A toothed steel plate drives a carrier's rubber track. On each face of it we need a rim that carries the belt beside the teeth: four a machine, 160 a year, with no budget for moulds.

Zero is the plate's face, outward from there. The belt's inner side runs at 150.4 mm diameter and is supported out to 28 mm. The track's drive teeth are 24 mm wide and centred on the plate, which is 20 mm thick, so they need room beside it. They reach 14 mm inward from the belt. The plate has M6 threads on a 98 mm circle, three for each rim, 120 degrees apart. A hub flange of 78 mm diameter lies inside the rim on one face.

The belt pulls with up to 1,860 N and wraps both rims. Mud and water get in, and the rim should be light and not rust.

Over both rims' 42 mm of flat width the belt presses with 1,860 / (75.2 x 42) = 0.6 MPa. Nylon carries that easily and doesn't rust. Without a mould, I turn the rim from cast PA6 tube.

A boss of 119 mm diameter stands on the plate, and outside it the rim is set back 4 mm. Two rims then leave a 28 mm groove for the 24 mm teeth. The boss ends 15.7 mm below the belt, just clear of their tips. The 80 mm bore passes the hub's flange.

Twelve pockets, 10 mm deep, are milled into the outer face to save weight. They leave 4 mm ribs and a 7 mm wall under the belt. Three of them give the screws a flat seat on an 18 mm web.

Nylon creeps under a screw and swells when wet. The holes are therefore 10.5 mm, room for 10 mm steel sleeves that take the clamping.

CAD program (CadQuery, mm):

```python
"""Sprocket rim."""

import math
import cadquery as cq

TRACK_PITCH = 42
BELT_T = 10
WHEEL_W = 76
GROOVE_W = 28
WHEEL_EDGE = 1.5
TEETH, SPROCKET_T = 12, 20
PITCH_R = TEETH * TRACK_PITCH / (2 * math.pi)
RIM_D = round(2 * PITCH_R - BELT_T, 1)
RIM_BORE, RIM_BOSS, RIM_WEB, RIM_PCD = 80, 119, 18, 98
RIM_RECESS, RIM_RIB, RIM_CORNER = 136, 4, 7  # pockets in the face, with a rib for each tooth
RIM_HOLE = 10.5


def half_section(points):
    """The half section (radius, z) of a round piece."""
    return cq.Workplane("XZ").polyline(points).close()


RIM_FACE, RIM_BACK = (WHEEL_W - SPROCKET_T) / 2, (GROOVE_W - SPROCKET_T) / 2


def rim_pocket():
    """The pocket about +x, between two ribs; it runs out into the bore."""
    half = math.pi / TEETH
    apex = RIM_RIB / 2 / math.sin(half)
    corner = half - math.asin(RIM_RIB / RIM_RECESS)
    x, y = RIM_RECESS / 2 * math.cos(corner), RIM_RECESS / 2 * math.sin(corner)
    return (
        cq.Workplane("XY", origin=(0, 0, RIM_WEB))
        .moveTo(apex, 0)
        .lineTo(x, -y)
        .threePointArc((RIM_RECESS / 2, 0), (x, y))
        .close()
        .extrude(RIM_FACE - RIM_WEB)
        .edges("|Z")
        .edges("<Y or >Y")
        .fillet(RIM_CORNER)
    )


r, edge, pocket = RIM_D / 2, WHEEL_EDGE, rim_pocket()
rim = half_section([
    (RIM_BORE / 2, 0),
    (RIM_BOSS / 2, 0),
    (RIM_BOSS / 2, RIM_BACK),
    (r - edge, RIM_BACK),
    (r, RIM_BACK + edge),
    (r, RIM_FACE - edge),
    (r - edge, RIM_FACE),
    (RIM_BORE / 2, RIM_FACE),
]).revolve(360, (0, 0, 0), (0, 1, 0))

for i in range(TEETH):
    rim = rim.cut(pocket.rotate((0, 0, 0), (0, 0, 1), i * 360 / TEETH))

rim = (
    rim.copyWorkplane(cq.Workplane("XY", origin=(0, 0, RIM_FACE)))
    .polarArray(RIM_PCD / 2, 0, 360, 3)
    .hole(RIM_HOLE)
)

result = rim
```
